- Holds two battery packs on top of a drone's frame.
- Datum: the craft's centre, nose toward −y, z = 0 at the frame plate's top.
- Packs: 90 × 200 × 62 mm, 2.55 kg each, side by side along y with 2 mm between. They lie on 1.5 mm foam, with foam of the same thickness at their ends. Two 20 mm straps at y = ±38 pass round packs and deck.
- Fixing: M3 points at (±96, ±55.5) and (0, ±106), on 3 mm spacers.
- Also carried: a receiver's bracket, 36 mm wide. Its M3 screws at (±11, −123.5) pass through the deck and 3 mm spacers into nuts in the frame plate.
- Canopy: to come off, it slides 9 mm aft and must stop there. A tab on it, 16 mm wide, starts with its rear face at y = −150 and spans z = 3 to 5.5.
- A hard landing presses the packs down with 470 N. 300 a year.

Packs slide fore and aft in a hard stop, and straps alone would let them creep. Four end stops are bent up from the deck itself, so it is 2 mm 5052, which folds without cracking, laser cut and anodised.

The seat is 182 mm wide, the same as both packs, so the straps lie flat. The stops are 40 mm wide and 14 high, at x = ±55. Their inner faces are 101.5 mm from the centre, which leaves 1.5 for the foam. Six windows of 66 by 46 mm lighten the seat.

Five feet and the nose's tongue reach the fixing points, which share the 470 N at about 78 N each. The spacers leave room for the straps underneath. At the nose a 38 mm tongue carries the receiver's bracket. From it a 12 mm finger runs on to y = −141, where the canopy's tab meets it after 9 mm.

The model, in CadQuery:

```python
"""Battery deck. Its underside is z = 0, 3 mm above the frame plate's top."""

import cadquery as cq

CLEAR = {2.2: 2.5, 3: 3.4, 4: 4.5, 5: 5.5}  # clearance holes
RIM_OPENING = ((21, -150), (21, -133), (56, -133), (93, -112), (114, -66), (105, -56), (106, -44), (133, -30), (138, -20), (138, 20), (112, 66), (87, 109), (51, 130),
               (14, 130), (14, 172))
CANOPY_SLIDE = 9
POSTS = [(96, 55.5), (-96, 55.5), (96, -55.5), (-96, -55.5), (0, 106), (0, -106)]
BATTERY = (90, 200, 62)
BATTERY_GAP = 2
TRAY_T = 2
TRAY_WINDOW = (66, 46)
TRAY_TONGUE = (38, 128.5)
TRAY_FINGER = 12
PAD_T = 1.5
END_STOP = (55, 40, 14)
MAST_SCREW = (11, -123.5)
MAST_HOLES = [MAST_SCREW, (-MAST_SCREW[0], MAST_SCREW[1])]
TRAY_END = BATTERY[1] / 2 + PAD_T - TRAY_T  # where the end stops' bends begin


def battery_seat():
    """The grid that both packs lie on."""
    windows = (
        cq.Workplane("XY")
        .rarray(BATTERY[0] - 2, TRAY_WINDOW[1] + 11, 2, 3)
        .rect(*TRAY_WINDOW)
        .extrude(TRAY_T)
        .edges("|Z")
        .fillet(8)
    )
    return (
        cq.Workplane("XY")
        .rect(2 * BATTERY[0] + BATTERY_GAP, 2 * TRAY_END)
        .extrude(TRAY_T)
        .edges("|Z")
        .fillet(12)
        .cut(windows)
    )


def deck_floor():
    """The seat with its feet, the tongue for the receiver's bracket, and the finger that stops the canopy's slide."""
    floor = battery_seat()
    for width, reach, corner in ((*TRAY_TONGUE, 4), (TRAY_FINGER, -RIM_OPENING[0][1] - CANOPY_SLIDE, 2)):
        floor = floor.union(
            cq.Workplane("XY", origin=(0, -reach, 0))
            .box(width, reach - TRAY_END + 8, TRAY_T, centered=(True, False, False))
            .edges("|Z")
            .fillet(corner)
        )
    for x, y in POSTS[:5]:
        center = (0.92 * x, y) if x else (0, 0.92 * y)
        length = 2 * 0.08 * abs(x or y) + 12
        floor = floor.union(
            cq.Workplane("XY").center(*center).slot2D(length, 12, 0 if x else 90).extrude(TRAY_T)
        )
    holes = cq.Workplane("XY").pushPoints(POSTS + MAST_HOLES).circle(CLEAR[3] / 2).extrude(TRAY_T)
    return floor.cut(holes)


x, width, height = END_STOP
bend = 2 * TRAY_T  # outer radius
face = TRAY_END + bend
end_stops = (
    cq.Workplane("YZ")
    .workplane(offset=x - width / 2)
    .moveTo(TRAY_END - 1, 0)
    .lineTo(TRAY_END, 0)
    .tangentArcPoint((face, bend), relative=False)
    .lineTo(face, height)
    .lineTo(face - TRAY_T, height)
    .lineTo(face - TRAY_T, bend)
    .tangentArcPoint((TRAY_END, TRAY_T), relative=False)
    .lineTo(TRAY_END - 1, TRAY_T)
    .close()
    .extrude(width)
    .mirror("YZ", union=True)
    .mirror("XZ", union=True)
)

result = deck_floor().union(end_stops)
```
